This link of an indoor robot arm houses the forearm's roll drive and carries the wrist on one side. Measure along the roll axis from the elbow axis, and sideways from the roll axis: the elbow's 76 mm housing ends just short of 71 mm; the drive's 70 mm flange bears at 76 mm, with eight M3 screws and a dowel on a 64 mm circle and a 58 mm case behind. The wrist's axis is at 300 mm, its housing ends 44 mm to the side, its 70 mm gear stands out into this link, to 52.5 mm with its screw heads, and its 50 mm output flange faces 60.5 mm to the side, with eight M3 screws and a dowel on a 44 mm circle. A root cap stands on three M2.5 pillars at 32.5 mm radius, 93 mm along, and a long cover lies 69 mm to the side on six M2.5 screws, over wires that run from the drive to the wrist, tied to two mounts on M2.5 screws at 180 and 235 mm along. The elbow can bend the link with 55 N m, the wrist's offset twists it with up to about 5 N m, and the roll drive can twist it with 25 N m at its peak; 500 are made a year.

The link has to be a drive housing at one end and a flat beam at the other, with the wires passing between. One A356-T6 casting on a sand core does both without a bolted joint. Cast walls are 4 mm; machining leaves 2.7 mm round the roll drive's counterbore and 2.3 mm round the wrist's gear.

A 76 mm barrel holds the roll drive: a 70.6 mm counterbore only 5 mm deep, then a 58 mm H7 pilot. The cap's pads lie beside the drive's case, so the pilot is bored on past them to 27 mm deep.

The beam is 18 mm deep and stands to the side. Its open face is closed by a deck, because a box resists the wrist's twist far better than a tray. The deck lies level with the cover's rim, so both are milled in one plane. A 40 mm window near the root passes the wires; a 54 mm one gives access to the wrist's screws.

The wrist seat is a 50 mm H7 pilot, 2.5 mm deep, on a 4 mm web.

The part in build123d (millimetres):

```python
"""Forearm."""

import functools
import math
from types import SimpleNamespace as Sizes
from build123d import *

J2_Z = 235  # table to shoulder axis
UPPER = 300  # J2 to J3
FORE = 300  # J3 to J5
WRIST_OFFSET = 73  # J5 to J6
FOOT_TURN, LEAN, DIP = -22, 21.5, 22.5  # foot about J1, upper arm back from upright, forearm below level
J1_SEAM, SIDE_SEAM, J4_SEAM, J5_SEAM, J6_SEAM = 62, 58, 71, 44, 38.5  # where each drive's housing ends
GAP = 0.6  # running gap between two links
WALL = 4  # cast walls
STOCK, WEB_STOCK = 2, 1.6  # left on cast faces that are machined
COVE = 2.5  # in cast corners
LEAD_IN = 0.5
SHOULDER_R = 50
SMALL_R = 38
FORE_BLEND = 9
ROOT_BLEND = 3
FORE_RIM, FORE_DEPTH, FORE_CORNER, FORE_ROOT, ROOT_R = 69, 18, 13, 114, 37
WAIST, CROWN = 0.6, 2  # a beam is so much narrower than its hubs, and so much higher along its middle
FORE_WINDOWS = ((FORE_ROOT + 6, 40), (FORE, 54))
FORE_TIES = (180, 235)
ROOT_WAY, ROOT_WAY_Z = 52, 103  # from the J4 barrel into the forearm
WELL_INSET = 5.5
SPOT = 6.35
PAD_WIDE = 9
PAD_DEEP = 11
SEAM_CORNER = 5
PILLAR = 20
PILLAR_TAP = 7
ROOT_CAP = Sizes(r=SMALL_R, top=84, tilt=7, edge=12, taper=1.5, lean=0, pad=10.7, post=PILLAR, slit=52, screws=(180, 78, -78), seam=[(-41, 23), (16, 23), (27, 53), (39, 63), (44, 140)])
FORE_COVER = Sizes(r0=ROOT_R - 0.2, r1=ROOT_R - 0.2, length=FORE - FORE_ROOT, high=14, bevel=20, drop=6,  # fits either way round
                   screws=[(x, (FORE - FORE_ROOT) / 2 + end * y) for end in (-1, 1) for x, y in ((0, 124.5), (31.7, 46.5), (-31.7, 46.5))])
BEARING_WIDE = 7
DOWEL = 3
LIP = 1
SEAL_WIDE = 3
SEAL_BOSS_HIGH = 4.8
PILOT, OUTPUT_T, OUTPUT_PILOT, PLATE_T, SEAT_LAND, CASE_WALL = 2, 4, 2.5, 11, 11, 6
BOARD_PILLAR = 23


def drive(**given):
    """A drive's catalogue sizes, and the stations along its axis that follow from them."""
    s = Sizes(**given)
    s.case = s.motor + 8
    s.stack_z = CASE_WALL + 1 + s.head
    s.winding_end = s.stack_z + s.stack + s.head
    s.plate_z = s.winding_end + 1
    s.case_end = s.plate_z + PILOT
    s.groove_z = s.plate_z + LIP + BEARING_WIDE
    s.brake_z = s.plate_z + PLATE_T
    s.board_z = s.brake_z + BOARD_PILLAR
    s.output_z = -s.length - OUTPUT_T
    s.seal_z = -s.length + SEAL_BOSS_HIGH - SEAL_WIDE
    s.way = s.out_pcd - 10  # for the cables, through the middle of the output's seat
    s.lead_r = s.motor / 2 - 4
    return s


SIZE_20 = drive(name=20, gear=90, ring=70, length=29, outer=20.5, pitch=50.8, hat=66, ring_bore=53, pcd=84, bolts=12, bolt=30, out_pcd=62, out_bolts=16, out_bolt=16, flange=4, web=6,
                motor=70, stack=14, head=5, air=51, rotor=40, rim=2, brake=52, board=66, pillar_pcd=59, board_name="large",
                rated=62, peak=100, gear_nm=(52, 64), motor_nm=1, brake_nm=1, amps=7.7, grams=(420, 300, 90, 125, 118, 92, 150, 20))
SIZE_17 = drive(name=17, gear=80, ring=60, length=26.5, outer=19, pitch=43.2, hat=56, ring_bore=46, pcd=74, bolts=12, bolt=30, out_pcd=54, out_bolts=16, out_bolt=16, flange=5, web=6,
                motor=60, stack=10, head=4.5, air=43, rotor=33, rim=1.8, brake=48, board=66, pillar_pcd=59, board_name="large",
                rated=30, peak=55, gear_nm=(31, 51), motor_nm=0.5, brake_nm=0.5, amps=4.7, grams=(310, 200, 60, 68, 70, 54, 120, 16))
SIZE_14 = drive(name=14, gear=70, ring=50, length=23.5, outer=16.5, pitch=35.6, hat=46, ring_bore=38, pcd=64, bolts=8, bolt=25, out_pcd=44, out_bolts=8, out_bolt=12, flange=4, web=4,
                motor=50, stack=8, head=4, air=35, rotor=26, rim=1.6, brake=42, board=56, pillar_pcd=50, board_name="small",
                rated=8, peak=25, gear_nm=(10, 14), motor_nm=0.25, brake_nm=0.25, amps=1.8, grams=(240, 130, 40, 40, 43, 33, 70, 12))
J1 = Sizes(name="J1", size=SIZE_20, seat=15, mouth=Plane((0, 0, J1_SEAM - J2_Z), (1, 0, 0), (0, 0, 1)))
J2 = Sizes(name="J2", size=SIZE_20, seat=15, mouth=Plane((0, SIDE_SEAM, 0), (0, 0, -1), (0, -1, 0)))
J3 = Sizes(name="J3", size=SIZE_17, seat=15, mouth=Plane((0, SIDE_SEAM, 0), (0, 0, 1), (0, -1, 0)))
J4 = Sizes(name="J4", size=SIZE_14, seat=5, mouth=Plane((0, 0, J4_SEAM), (0, -1, 0), (0, 0, 1)))
J5 = Sizes(name="J5", size=SIZE_14, seat=15, mouth=Plane((0, -J5_SEAM, 0), (-1, 0, 0), (0, 1, 0)))
J6 = Sizes(name="J6", size=SIZE_14, seat=18, mouth=Plane((-WRIST_OFFSET, 0, -J6_SEAM), (1, 0, 0), (0, 0, 1)))
FOOT_AT = Rot(0, 0, FOOT_TURN)
COLUMN_AT = Pos(0, 0, J2_Z)
UPPER_AT = COLUMN_AT * Rot(0, LEAN, 0)
ELBOW_AT = UPPER_AT * Pos(0, 0, UPPER) * Rot(0, -LEAN - 90 - DIP, 0)
WRIST_AT = Pos((ELBOW_AT * Pos(0, 0, FORE)).position)
LINK_AT = {"foot": FOOT_AT, "column": COLUMN_AT, "upper arm": UPPER_AT, "elbow": ELBOW_AT, "forearm": ELBOW_AT, "wrist": WRIST_AT, "flange": WRIST_AT}
for j, housing, driven, facing in ((J1, "column", "foot", Plane.XY.offset(J1_SEAM)), (J2, "column", "upper arm", J2.mouth),
                                   (J3, "elbow", "upper arm", Plane((0, SIDE_SEAM, UPPER), (0, 0, 1), (0, -1, 0))),
                                   (J4, "forearm", "elbow", J4.mouth), (J5, "wrist", "forearm", Plane((0, -J5_SEAM, FORE), (0, 0, 1), (0, 1, 0))),
                                   (J6, "wrist", "flange", J6.mouth)):
    j.housing, j.driven, j.facing = housing, driven, facing
    j.origin = j.seat - j.size.flange
    j.output = j.origin + j.size.output_z
    j.web = j.output - j.size.web
    j.bore_end = j.origin + j.size.case_end if j is J4 else j.seat + SEAT_LAND + 1  # at J4 the cap's pads lie beside the case, and are bored with the pilot
    j.at = LINK_AT[housing] * j.mouth.location * Pos(0, 0, j.origin)
    j.out_at = LINK_AT[driven] * facing.location * Pos(0, 0, j.origin)
PITCHES = {2: 0.4, 2.5: 0.45, 3: 0.5, 6: 1, 10: 0.75, 16: 1.5, 17: 0.5, 33: 0.5}
TAP_DRILLS = {2: 1.6, 2.5: 2.05, 3: 2.5, 6: 5, 10: 9.3, 16: 14.5}
UP = (Align.CENTER, Align.CENTER, Align.MIN)


def polar(r, turn):
    return r * math.cos(math.radians(turn)), r * math.sin(math.radians(turn))


def circle_of(pcd, count, start=0):
    return [polar(pcd / 2, start + 360 * k / count) for k in range(count)]


def holes(frame, z, way, points, d, depth, kind="drill", through=False):
    """A pattern of holes that start at z of a frame and run along it (way 1) or against it (-1). kind: drill, flat, ream or tap."""
    return Sizes(at=[frame.from_local_coords((x, y, z)) for x, y in points], along=frame.z_dir * way, d=d, depth=depth, kind=kind, through=through,
                 drill={"tap": TAP_DRILLS.get(d), "ream": round(d - 0.2, 1)}.get(kind, d),
                 runout=0 if through else {"tap": 2 * PITCHES.get(d, 0), "ream": 0.8}.get(kind, 0))


def drilled(patterns):
    """What the drills, taps and reamers take out."""
    cuts = []
    for h in patterns:
        with BuildPart() as hole:
            Cylinder(h.d / 2, h.depth, align=UP)
            if h.runout:
                Cylinder(h.drill / 2, h.depth + h.runout, align=UP)
        cuts += [Plane(at, z_dir=h.along).location * hole.solid() for at in h.at]
    return cuts


def turned(profile, frame=Plane.XY):
    """A ring or disc from its half section, given as (diameter, z)."""
    with BuildPart() as piece:
        with BuildSketch(Plane.XZ):
            with BuildLine():
                Polyline([(d / 2, z) for d, z in profile], close=True)
            make_face()
        revolve(axis=Axis.Z)
    return frame.location * piece.solid()


def ring(bore, outside, z0, z1, frame=Plane.XY):
    return turned([(bore, z0), (outside, z0), (outside, z1), (bore, z1)], frame)


def broken(profile):
    """A half section with its chamfers: a third number at a corner is the chamfer's leg."""
    out = []
    for k, (d, z, *leg) in enumerate(profile):
        for d1, z1, *_ in (profile[k - 1], profile[(k + 1) % len(profile)]) if leg else ():
            share = leg[0] / math.hypot((d1 - d) / 2, z1 - z)
            out.append((d + (d1 - d) * share, z + (z1 - z) * share))
        out += [] if leg else [(d, z)]
    return out


def barrel(r, start, end, seam=None):
    start, end = Vector(start), Vector(end)
    return Solid.make_cylinder(r, (end - start).length, Plane(start, x_dir=seam, z_dir=end - start))


def blend(a, b, radius):
    """Two bodies as one, with a fillet all along the line where they meet."""
    with BuildPart() as both:
        add([a, b])
        fillet([e for e in both.edges() if all(s.shell().distance_to(e @ 0.4) < 1e-3 for s in (a, b))], radius)
    return both.solid()


def beam(stations, y, depth, corner):
    """A crowned bar along z through stations (z, half width). The half on one side of y becomes the link."""
    with BuildPart() as bar:
        for z, half in stations:
            with BuildSketch(Plane((0, y, z))) as section:
                with BuildLine():
                    for side in (1, -1):
                        ThreePointArc((half, side * (depth - CROWN)), (0, side * depth), (-half, side * (depth - CROWN)))
                        Line((side * half, CROWN - depth), (side * half, depth - CROWN))
                make_face()
                fillet(section.vertices(), corner)
        loft(ruled=True)
    return bar.solid()


def case_dowel(s):
    return [polar(s.pcd / 2, 180 / s.bolts)]


def output_dowel(s):
    return [polar(s.out_pcd / 2, 180 / s.out_bolts)]


def seat_cut(j):
    """The counterbore, seat and H7 pilot that take a drive's case."""
    s = j.size
    return turned(broken([(0, -1), (s.gear + 3.6, -1), (s.gear + 0.6, LEAD_IN), (s.gear + 0.6, j.seat), (s.case, j.seat, LEAD_IN),
                          (s.case, j.bore_end), (0, j.bore_end)]), j.mouth)


def seat_core(j):
    """The cored hole through that seat."""
    s = j.size
    return turned(broken([(0, -30), (s.gear - 2 * STOCK, -30), (s.gear - 2 * STOCK, j.seat - STOCK, COVE), (s.case - 2 * STOCK, j.seat - STOCK),
                          (s.case - 2 * STOCK, j.seat + SEAT_LAND + 1), (0, j.seat + SEAT_LAND + 1)]), j.mouth)


def seat_metal(j, r):
    """The ledge that carries the seat, coved into a wall of radius r."""
    land, wall = j.seat + SEAT_LAND, 2 * (r - WALL) + 1
    return turned([(0, -60), (2 * r, -60), (2 * r, land + COVE), (wall, land + COVE), (wall - 2 * COVE, land), (0, land)], j.mouth)


def seat_holes(j):
    s = j.size
    return [holes(j.mouth, j.seat, 1, circle_of(s.pcd, s.bolts), 3, 7, "tap"), holes(j.mouth, j.seat, 1, case_dowel(s), DOWEL + 0.2, 4)]


def output_cut(j):
    """The room for the gear and the H7 pilot for its output flange, in the link that it turns."""
    s, floor = j.size, j.output + OUTPUT_PILOT
    return turned(broken([(0, 0), (s.gear + 1.4, 0), (s.gear + 1.4, floor), (s.ring, floor, LEAD_IN), (s.ring, j.output), (s.way, j.output), (s.way, j.web),
                          (s.out_pcd + 8, j.web), (s.out_pcd + 8, j.web - STOCK), (0, j.web - STOCK)]), j.facing)


def output_core(j):
    s, floor = j.size, j.output + OUTPUT_PILOT + WEB_STOCK
    return turned(broken([(0, 30), (s.gear - STOCK, 30), (s.gear - STOCK, floor, COVE), (s.way - 2 * STOCK, floor), (s.way - 2 * STOCK, j.web - 3), (0, j.web - 3)]), j.facing)


def output_metal(j, r):
    return ring(0, 2 * r, j.web - WEB_STOCK, 60, j.facing)


def output_holes(j):
    s = j.size
    return [holes(j.facing, j.output, -1, circle_of(s.out_pcd, s.out_bolts), 3.4, s.web, through=True),
            holes(j.facing, j.output, -1, output_dowel(s), DOWEL + 0.2, s.web, through=True)]


def over_seam(cap, reach=0, gap=0):
    """All that lies more than a gap above a cap's seam; reach widens it on every side."""
    (x0, z0), (x1, z1) = cap.seam[0], cap.seam[-1]
    line = [(x0 - reach, z0), *cap.seam[1:], *([(x1 + reach, z1)] if reach else [])]
    with BuildPart() as region:
        with BuildSketch(Plane.XZ) as side:
            Polygon(*line, (x1 + reach, 200), (x0 - reach, 200), align=None)
            fillet([v for v in side.vertices() if x0 < v.X < x1], SEAM_CORNER)
            if gap:
                offset(amount=-gap)
        extrude(amount=cap.r + 12 + reach, both=True)
    return region.solid()


def cap_feet(cap):
    """Turn, place and height of each of a cap's three feet: a little under the seam beside it."""
    feet = []
    for turn in cap.screws:
        x, y = polar(cap.r - WELL_INSET, turn)
        low = x - SPOT / 2
        z = next(z0 + (z1 - z0) * (low - x0) / (x1 - x0) for (x0, z0), (x1, z1) in zip(cap.seam, cap.seam[1:]) if x0 <= low < x1)
        feet.append((turn, x, y, round(z - 0.8, 1)))
    return feet


def cap_pads(cap, mouth):
    """Cast pads inside the housing, for the cap's screws."""
    with BuildPart() as pads:
        for turn, _, _, z in cap_feet(cap):
            with BuildSketch(Plane.XY.offset(z - PAD_DEEP).rotated((0, 0, turn))):
                with Locations((cap.r - cap.pad + 10, 0)):
                    RectangleRounded(20, PAD_WIDE, 3)
            extrude(amount=PAD_DEEP + 12)
    return [mouth.location * pad for pad in pads.solids()]


def cap_holes(cap, mouth):
    return [h for _, x, y, z in cap_feet(cap) for h in (holes(mouth, z + 4, -1, [(x, y)], SPOT, 4, "flat"), holes(mouth, z, -1, [(x, y)], 2.5, PILLAR_TAP if cap.post else 6, "tap"))]


def cover_outline(cover, inset):
    r0, r1 = cover.r0 - inset, cover.r1 - inset
    sin = (r0 - r1) / cover.length
    cos = math.sqrt(1 - sin * sin)
    with BuildSketch(mode=Mode.PRIVATE) as outline:
        with BuildLine():
            ThreePointArc((-r0 * cos, r0 * sin), (0, -r0), (r0 * cos, r0 * sin))
            ThreePointArc((r1 * cos, cover.length + r1 * sin), (0, cover.length + r1), (-r1 * cos, cover.length + r1 * sin))
            for side in (1, -1):
                Line((side * r0 * cos, r0 * sin), (side * r1 * cos, cover.length + r1 * sin))
        make_face()
    return outline.sketch


def outward(cover, x, y):
    """The turn from a cover's screw to the nearest wall."""
    return (0 if x > 0 else 180) if x else (90 if y > 0 else 270)


def cover_pads(cover, rim, deep):
    """Cast pads inside the link, for the cover's screws."""
    with BuildPart() as pads:
        with BuildSketch(Plane.XY.offset(-deep)):
            with Locations([Location((x, y, 0), (0, 0, outward(cover, x, y))) * Pos(3, 0) for x, y in cover.screws]):
                RectangleRounded(14, PAD_WIDE, 4)
        extrude(amount=deep + 3 * STOCK)
    return [rim.location * pad for pad in pads.solids()]


FORE_RIM_AT = Plane((0, -FORE_RIM, FORE_ROOT), (1, 0, 0), (0, -1, 0))


def deck(rim, cover, top, windows):
    """The plate that closes an arm's open side, coved into its walls; top counts from the rim. A deck that lies in the rim takes the rim's stock."""
    flat = cover_outline(cover, WALL + COVE - 0.5)
    with BuildPart() as plate:
        with BuildSketch(Plane.XY.offset(top - WALL - COVE)):
            Rectangle(3 * SHOULDER_R, 3 * UPPER)
            for z, d in windows:
                with Locations((0, z - rim.origin.Z)):
                    Circle(d / 2, mode=Mode.SUBTRACT)
        extrude(amount=WALL + 2 * COVE)
        for z, side in [(top - WALL, -1)] + [(top, 1)] * (top < 0):
            extrude(Pos(0, 0, z) * flat, amount=COVE, dir=(0, 0, side), taper=-45, mode=Mode.SUBTRACT)
    return rim.location * plate.solid()


@functools.cache
def forearm_body(wall=0):
    plate = beam(((FORE_ROOT, ROOT_R - WAIST - wall), (FORE, SMALL_R - WAIST - wall)), -FORE_RIM, FORE_DEPTH - wall, FORE_CORNER - wall)
    plate = blend(plate, barrel(SMALL_R - wall, (0, -20, FORE), (0, -120, FORE), (0, 0, 1)), FORE_BLEND + wall)
    root = blend(barrel(SMALL_R - wall, (0, 0, 40), (0, 0, 180), (0, 1, 0)), barrel(ROOT_R - wall, (0, 0, FORE_ROOT), (0, -120, FORE_ROOT), (0, 0, -1)), ROOT_BLEND + wall)
    return blend(plate, root, FORE_BLEND + wall)


def forearm_room():
    with BuildPart() as room:
        add(forearm_body(WALL))
        add(J4.mouth.location * Pos(WALL, 0, -WALL / 2) * over_seam(ROOT_CAP), mode=Mode.SUBTRACT)
        add(barrel(SMALL_R - WALL + 0.3, (0, 0, J4_SEAM), (0, 0, 170), (0, 1, 0)))
        add(barrel(ROOT_WAY / 2, (0, 0, ROOT_WAY_Z), (0, -SMALL_R - 2, ROOT_WAY_Z), (0, 0, -1)).split(J4.mouth.offset(J4.seat + SEAT_LAND + COVE + 1)))
        add([seat_metal(J4, SMALL_R), output_metal(J5, SMALL_R + 1.5), *cap_pads(ROOT_CAP, J4.mouth), *cover_pads(FORE_COVER, FORE_RIM_AT, FORE_DEPTH)], mode=Mode.SUBTRACT)
        add(deck(FORE_RIM_AT, FORE_COVER, 0, FORE_WINDOWS), mode=Mode.SUBTRACT)
        add([seat_core(J4), output_core(J5)])
    return room.part


def forearm_holes():
    return [*seat_holes(J4), *output_holes(J5), holes(FORE_RIM_AT, 0, -1, FORE_COVER.screws, 2.5, 6, "tap"),
            holes(FORE_RIM_AT, 0, -1, [(0, z - FORE_ROOT) for z in FORE_TIES], 2.5, WALL, "tap", through=True)]


with BuildPart() as arm:
    add(forearm_body())
    split(bisect_by=FORE_RIM_AT, keep=Keep.BOTTOM)
    split(bisect_by=J4.mouth)
    add([ring(0, 4 * SMALL_R, -GAP, 40, J5.facing), J4.mouth.location * over_seam(ROOT_CAP)], mode=Mode.SUBTRACT)
    add(forearm_room(), mode=Mode.SUBTRACT)
    add([seat_cut(J4), output_cut(J5)], mode=Mode.SUBTRACT)
    add(drilled(forearm_holes() + cap_holes(ROOT_CAP, J4.mouth)), mode=Mode.SUBTRACT)

result = arm.part
```
